Each pallet fork hangs on two of these and slides sideways on them along two rails. Datum: the fork's back face and the rail's mid-height. The rail's front is 20 mm back. Behind 14 mm lips with a 22 mm high mouth lies a slot 54 mm high and 27 mm deep. Plastic pads 5.5 mm thick, with 0.5 mm of play, must lie between your part and the slot's walls; their legs reach 9 mm round its front and back.

The fork is 120 mm wide and its back is flat down to 42 mm below the datum. At rated load one slider takes 15.8 kN forward or backward, and perhaps the fork's whole 12.3 kN of weight. Keep the pads' average pressure under 5 MPa. A keeper closes each end, held by one M12 screw beside the fork, and feeds in grease that must reach all the pads' faces. 1,200 a year, in mud.

The pads decide the length. Two legs 9 mm high over nearly 200 mm give about 3,570 mm², so 15.8 kN presses them at 4.4 MPa on average.

The slot less 6 mm a side leaves a T-head 42 mm high and 15 mm deep. The neck is 18 mm high, with 2 mm above and below it in the rail's mouth. If one slider carries all the weight, the neck bends at its root with 12.3 kN x 32.5 mm, about 37 MPa. The inside corners have 2 mm radii.

The foot is 15 mm thick, 5 mm clear of the rail, and reaches from 15 mm above to 40 mm below the datum, on the flat of the shank. It stands out 40 mm on each side of the fork, where the keepers' M12 threads go.

S355 bar welds to the fork, and the T is milled from above and below. From each end a 5 mm grease way runs in and branches up, down, forward and back to the pads.

The part in CadQuery (millimetres):

```python
"""Slider."""

import cadquery as cq

M12 = (12, 1.75, 10.2)
RAIL_X = 20
LIP = 14
SLOT_D = 27
SLOT_H = 54
CARRIER_T = 15
SLIDER_L, FOOT_UP, FOOT_DOWN = 200, 15, 40
NECK_H, ROOT_R, TEE_SEAT = 18, 2, 6  # the T-head stands TEE_SEAT off the slot's walls
TEE_FRONT, TEE_BACK = RAIL_X + LIP + TEE_SEAT, RAIL_X + LIP + SLOT_D - TEE_SEAT
TEE_H = SLOT_H - 2 * TEE_SEAT
PAD_LEG = 9
KEEPER_SCREW_Y = 15
KEEPER_SCREW_Z = -20
GREASE_IN = 40
GREASE_D = 5
BRANCH_D = 4
GREASE_X, GREASE_Y, BRANCH_Z = (TEE_FRONT + TEE_BACK) / 2, SLIDER_L / 2 - GREASE_IN, (TEE_H - PAD_LEG) / 2

SLIDER_HOLES = [(side * (SLIDER_L / 2 - KEEPER_SCREW_Y), KEEPER_SCREW_Z) for side in (-1, 1)]


def tee_outline(front, neck, tee_front, tee_back, tee):
    """Foot, neck and T-head in x and z, anticlockwise."""
    return [
        (front, -FOOT_DOWN), (CARRIER_T, -FOOT_DOWN),
        (CARRIER_T, -neck / 2), (tee_front, -neck / 2),
        (tee_front, -tee / 2), (tee_back, -tee / 2), (tee_back, tee / 2), (tee_front, tee / 2),
        (tee_front, neck / 2), (CARRIER_T, neck / 2),
        (CARRIER_T, FOOT_UP), (front, FOOT_UP),
    ]


outline = tee_outline(0, NECK_H, TEE_FRONT, TEE_BACK, TEE_H)
slider = (
    cq.Workplane("XZ")
    .polyline(outline)
    .close()
    .extrude(SLIDER_L / 2, both=True)
    .edges("|Y")
    .edges(cq.selectors.BoxSelector(
        (CARRIER_T - 1, -1, -NECK_H / 2 - 1), (TEE_FRONT + 1, 1, NECK_H / 2 + 1)))
    .fillet(ROOT_R)
)

# keeper screws, through the foot
screws = cq.Workplane("YZ").pushPoints(SLIDER_HOLES).circle(M12[0] / 2).extrude(CARRIER_T)

# grease way in from the end, with the drill's point
way_end = SLIDER_L / 2 - GREASE_IN - BRANCH_D
grease = (
    cq.Workplane("XY")
    .polyline([
        (GREASE_X, SLIDER_L / 2),
        (GREASE_X + GREASE_D / 2, SLIDER_L / 2),
        (GREASE_X + GREASE_D / 2, way_end),
        (GREASE_X, way_end - 0.3 * GREASE_D),
    ])
    .close()
    .revolve(360, (GREASE_X, 0, 0), (GREASE_X, 1, 0))
)

# cross ways up through the T-head, and their branches to its front and back
cross = (
    cq.Workplane("XY")
    .pushPoints([(GREASE_X, -GREASE_Y), (GREASE_X, GREASE_Y)])
    .circle(GREASE_D / 2)
    .extrude(TEE_H / 2 + 1, both=True)
)
branches = (
    cq.Workplane("YZ", origin=(TEE_FRONT - 1, 0, 0))
    .rarray(2 * GREASE_Y, 2 * BRANCH_Z, 2, 2)
    .circle(BRANCH_D / 2)
    .extrude(TEE_BACK - TEE_FRONT + 2)
)

result = (
    slider
    .cut(screws)
    .cut(grease)
    .cut(grease.mirror("XZ"))
    .cut(cross)
    .cut(branches)
)
```
